- Standing frame at a drum motor's gear end; carries a shaft and two layshafts. 3,000 a year.
- Datum: drum axis, z = 0 at the shaft's collar.
- Shaft: 17.02 mm spigot, z 0 to 19; key 5 mm wide at 180°.
- Output layshaft, 22.5 mm out at -22°: needle cup 14 x 10; thrust washers against faces at z 10 and 20.5; pinion 17.6 mm across, up to z 9.4; wheel 28.4 mm across, z 21.1 to 29.2.
- Intermediate layshaft, 17.34 mm out at 28.8°: needle cup 10 x 8; 12 mm washer ending at z 20.5; wheel 28.1 mm across, z 29.7 to 37.
- Motor flange at z 37.5: three M4 screws on 66 mm at 60, 180, 300°; two 3 mm dowels on 64 mm at 90, 270°.
- Turning round it: ring gear, 58.6 mm inside, up to z 9.4; beyond, a 76 mm bore.
- Loads: 45 Nm bending; 430 N at the pinion, 1,250 N at a start.
- Half full of hot oil.

Three parallel seats, a deep cup and a hub suit a die casting in A380 at this volume. Milling it from solid would turn most of the block into chips. All seats, dowel holes and the joint face are then cut in one set-up, because gear centres depend on them.

The cup is 74 mm outside, 1 mm clear of the turning bore, with side walls of about 4 mm and a 5 mm floor. Ribs run from the hub across the floor to carry the bending. The hub is 28 mm across and leans 1 mm away from the output pinion, which leaves about 0.7 mm to its tips.

The output wheel reaches 36.7 mm from the drum's axis, beyond the cup's inner wall at 33. The side is therefore open in a window there, which also lets oil in. Two 8 mm holes feed oil from the other sides.

The cup's inner wall has 2° of draft, and machined faces 0.5 mm of stock.

CAD program (CadQuery, mm):

```python
"""Gear housing."""

import cadquery as cq
from math import acos, copysign, cos, degrees, radians, sin, tan


class Ring:
    def __init__(self, bore, d, w):
        self.bore, self.d, self.w = bore, d, w


class Key:
    def __init__(self, w, h, l, shaft, hub):
        self.w, self.h, self.l, self.shaft, self.hub = w, h, l, shaft, hub


class Gear:
    def __init__(self, module, teeth, shift, helix, w):
        self.module, self.teeth, self.shift, self.helix, self.w = module, teeth, shift, helix, w


FACE = 200
EDGE = 0.3
HOUSING_L = 24.5
PRESS = 0.02
END_PLAY = 0.15
NEEDLE, LAY_NEEDLE = Ring(10, 14, 10), Ring(6, 10, 8)  # HK1010, HK0608
THRUST = Ring(10.1, 16, 0.5)
LAY_THRUST = Ring(6.1, 12, 0.5)
SHAFT_KEY = Key(5, 3, 16, 1.9, 1.2)
NEEDLE_BORE = NEEDLE.d - PRESS
LAY_BORE = LAY_NEEDLE.d - PRESS
NEEDLE_SUNK = 0.25
LAY_OIL_HOLE = 7
COLLAR_L = 2
SPIGOT_D = 17
ROTOR_PINION, MIDDLE_WHEEL = Gear(0.5, 14, 0.3, 15, 7.5), Gear(0.5, 53, -0.3, -15, 7)
MIDDLE_PINION, OUTPUT_WHEEL = Gear(0.6, 13, 0.3, 0, 9.2), Gear(0.6, 46, -0.3, 0, 8)
OUTPUT_PINION, RING_GEAR = Gear(1, 15, 0.3, 0, 10.5), Gear(1, 60, 0.3, 0, 9.5)
OUTPUT_ANGLE = -22
CASE_D, CASE_BORE, WALL, HUB_D, HUB_OFFSET, BOSS_D, RIB_W = 74, 66, 5, 28, 1, 8, 4
DRAFT, CORE_DRAFT, BOSS_DRAFT, STOCK, ROOT_R = 1, 2, 3, 0.5, 0.6
SCREW_CIRCLE, SCREW_HOLE, SCREW_ANGLES, OIL_ANGLES = 66, 4.5, (60, 180, 300), (0, 120, 240)  # M4
DOWEL_CIRCLE = 64
DOWEL_ANGLES = (90, 270)
DOWEL_D = 3
DOWEL_DEPTH = 5.2
GEAR_BOSS, GEAR_FLOOR, GEAR_PAD, WINDOW_W, NEEDLE_BOSS_D, LAY_BOSS_D = 10, 19.5, 20.5, 28, 21, 18
OIL_HOLE = 8
OIL_AT = 11


def pitch_r(gear):
    return gear.module * gear.teeth / cos(radians(gear.helix)) / 2


def polar(r, angle):
    return r * cos(radians(angle)), r * sin(radians(angle))


def on_circle(d, angles):
    return [polar(d / 2, angle) for angle in angles]


FIRST, SECOND = pitch_r(ROTOR_PINION) + pitch_r(MIDDLE_WHEEL), pitch_r(MIDDLE_PINION) + pitch_r(OUTPUT_WHEEL)
THIRD = pitch_r(RING_GEAR) - pitch_r(OUTPUT_PINION)
MIDDLE_ANGLE = OUTPUT_ANGLE + degrees(acos((FIRST**2 + THIRD**2 - SECOND**2) / (2 * FIRST * THIRD)))
MIDDLE, OUTPUT = polar(FIRST, MIDDLE_ANGLE), polar(THIRD, OUTPUT_ANGLE)
SCREWS, DOWELS = on_circle(SCREW_CIRCLE, SCREW_ANGLES), on_circle(DOWEL_CIRCLE, DOWEL_ANGLES)
HUB_AT = HOUSING_L + COLLAR_L
PAD_AT = HUB_AT + GEAR_PAD
MIDDLE_WHEEL_AT = PAD_AT + END_PLAY + MIDDLE_PINION.w
MOTOR_AT = MIDDLE_WHEEL_AT + MIDDLE_WHEEL.w + END_PLAY + LAY_THRUST.w
GEAR_L = MOTOR_AT - HUB_AT
LAY_FLOOR = GEAR_PAD - LAY_THRUST.w - NEEDLE_SUNK - LAY_NEEDLE.w


def bore(body, d, start, end, at=((0, 0),)):
    """Flat-bottomed holes along z."""
    for x, y in at:
        body = body.cut(cq.Solid.makeCylinder(d / 2, abs(end - start), cq.Vector(x, y, min(start, end))))
    return body


def seat(body, d, mouth, floor, at=((0, 0),)):
    """Bored seats with a lead-in."""
    body = bore(body, d, mouth, floor, at)
    for centre in at:
        body = body.cut(drafted(d + 2 * EDGE, mouth, copysign(2 * EDGE, floor - mouth), 45, centre))
    return body


def drafted(d, z, h, angle, at=(0, 0)):
    """A round boss of diameter d at z, which narrows over h; h is negative downward."""
    return cq.Solid.makeCone(
        d / 2, d / 2 - abs(h) * tan(radians(angle)), abs(h), cq.Vector(*at, z), cq.Vector(0, 0, h)
    )


def drafted_outline(outline, z, h, angle):
    """A block on outline(inset) at z, which narrows over h; h is negative downward."""
    foot = outline(0).moved(cq.Location((0, 0, z)))
    end = outline(abs(h) * tan(radians(angle))).moved(cq.Location((0, 0, z + h)))
    return cq.Workplane().placeSketch(foot, end).loft(ruled=True)


def hub_keyway(body, key, d, turn=0):
    slot = cq.Workplane().box(d / 2 + key.hub, key.w, FACE, centered=(False, True, True))
    return body.cut(slot.rotate((0, 0, 0), (0, 0, 1), turn))


def make_room(rim, floor, bosses):
    """The cored inside of a cup, with bosses along its side."""

    def outline(inset):
        return (
            cq.Sketch()
            .circle(CASE_BORE / 2 - inset)
            .push(bosses)
            .circle(BOSS_D / 2 + inset, mode="s")
            .reset()
            .clean()
            .vertices()
            .filter(lambda v: abs(v.Center().y) > 1e-3)
            .fillet(2.5 - inset)
            .reset()
        )

    return drafted_outline(outline, rim, floor - rim, CORE_DRAFT).faces("<Z").edges().fillet(1)


def make_ribs(z, h, rounds, ribs):
    """Bosses (centre, diameter) and radial ribs (angle, reach, width) that run into each other, on the wall at z."""

    def at_tip(v):
        return v.Center().Length > CASE_BORE / 2 - 0.5

    def outline(inset):
        cluster = cq.Sketch()
        for centre, d in rounds:
            cluster = cluster.push([centre]).circle(d / 2 - inset).reset()
        for angle, reach, w in ribs:
            length = reach - inset
            cluster = cluster.push([polar(length / 2, angle)]).rect(length, w - 2 * inset, angle=angle).reset()
        # only the outer contour counts: the bosses close up between them
        contour = cluster.clean().faces().val().outerWire()
        cluster = cq.Sketch().face(contour)
        cluster = cluster.vertices().filter(lambda v: not at_tip(v)).fillet(1.2 + inset).reset()
        if ribs:
            cluster = cluster.vertices().filter(at_tip).fillet(1.2 - inset).reset()
        return cluster

    return drafted_outline(outline, z, h, BOSS_DRAFT)


def roots(casting, *heights):
    """The edges where bosses and ribs stand on a wall."""
    walls = [face for face in casting.faces("|Z").vals() if round(face.Center().z, 3) in heights]
    return [edge for face in walls for wire in face.innerWires() for edge in wire.Edges()]


def oil_holes(body, z, angles=OIL_ANGLES):
    start = CASE_BORE / 2 - 2
    hole = cq.Workplane("YZ", origin=(start, 0, z)).circle(OIL_HOLE / 2).extrude(CASE_D - start)
    for angle in angles:
        body = body.cut(hole.rotate((0, 0, 0), (0, 0, 1), angle))
    return body


def make_gear_housing_casting():
    rim, front, hub = GEAR_L + STOCK, GEAR_FLOOR - WALL, polar(-HUB_OFFSET, OUTPUT_ANGLE)  # the hub leans away from the output pinion
    casting = cq.Workplane(obj=drafted(CASE_D, GEAR_FLOOR, -WALL, DRAFT))
    casting = casting.union(drafted(CASE_D, GEAR_FLOOR, rim - GEAR_FLOOR, DRAFT))
    casting = casting.cut(make_room(rim, GEAR_FLOOR, SCREWS + DOWELS))
    window = (  # window for the output wheel, and for oil
        cq.Workplane(cq.Plane((*polar(CASE_BORE / 2, OUTPUT_ANGLE), rim), (*polar(1, OUTPUT_ANGLE), 0), (0, 0, 1)))
        .rect(WINDOW_W, WINDOW_W + 1)
        .extrude(GEAR_FLOOR - rim, taper=CORE_DRAFT)
    )
    casting = casting.cut(window)
    lay_bosses = [(MIDDLE, LAY_BOSS_D), (OUTPUT, NEEDLE_BOSS_D)]
    casting = casting.union(make_ribs(GEAR_FLOOR, GEAR_PAD + STOCK - GEAR_FLOOR, lay_bosses, []))
    casting = casting.union(
        make_ribs(
            front,
            GEAR_BOSS - STOCK - front,
            [(hub, HUB_D + 2), *lay_bosses],
            [(a, CASE_BORE / 2, RIB_W) for a in OIL_ANGLES[1:]],
        )
    )
    casting = casting.union(drafted(HUB_D, GEAR_BOSS - STOCK, -GEAR_BOSS, CORE_DRAFT, hub))
    return casting.newObject(roots(casting, front, GEAR_BOSS - STOCK)).fillet(ROOT_R)


housing = make_gear_housing_casting()
housing = housing.intersect(cq.Workplane().circle(FACE / 2).extrude(GEAR_L))
housing = bore(housing, NEEDLE_BOSS_D + 1, GEAR_PAD, GEAR_PAD + 1, [MIDDLE, OUTPUT])
housing = bore(housing, LAY_THRUST.d + 1, GEAR_PAD, GEAR_PAD - LAY_THRUST.w, [MIDDLE])
housing = bore(housing, THRUST.d + 2, 0, GEAR_BOSS, [OUTPUT])
housing = seat(housing, SPIGOT_D, 0, GEAR_L)
housing = hub_keyway(housing, SHAFT_KEY, SPIGOT_D, 180)
housing = seat(housing, NEEDLE_BORE, GEAR_PAD, 0, [OUTPUT])
housing = seat(housing, LAY_BORE, GEAR_PAD - LAY_THRUST.w, LAY_FLOOR, [MIDDLE])
housing = bore(housing, LAY_OIL_HOLE, 0, LAY_FLOOR, [MIDDLE])
housing = bore(housing, SCREW_HOLE, 0, GEAR_L, SCREWS)
housing = bore(housing, DOWEL_D, GEAR_L, GEAR_L - DOWEL_DEPTH, DOWELS)
housing = oil_holes(housing, GEAR_L - OIL_AT, OIL_ANGLES[1:])

result = housing
```
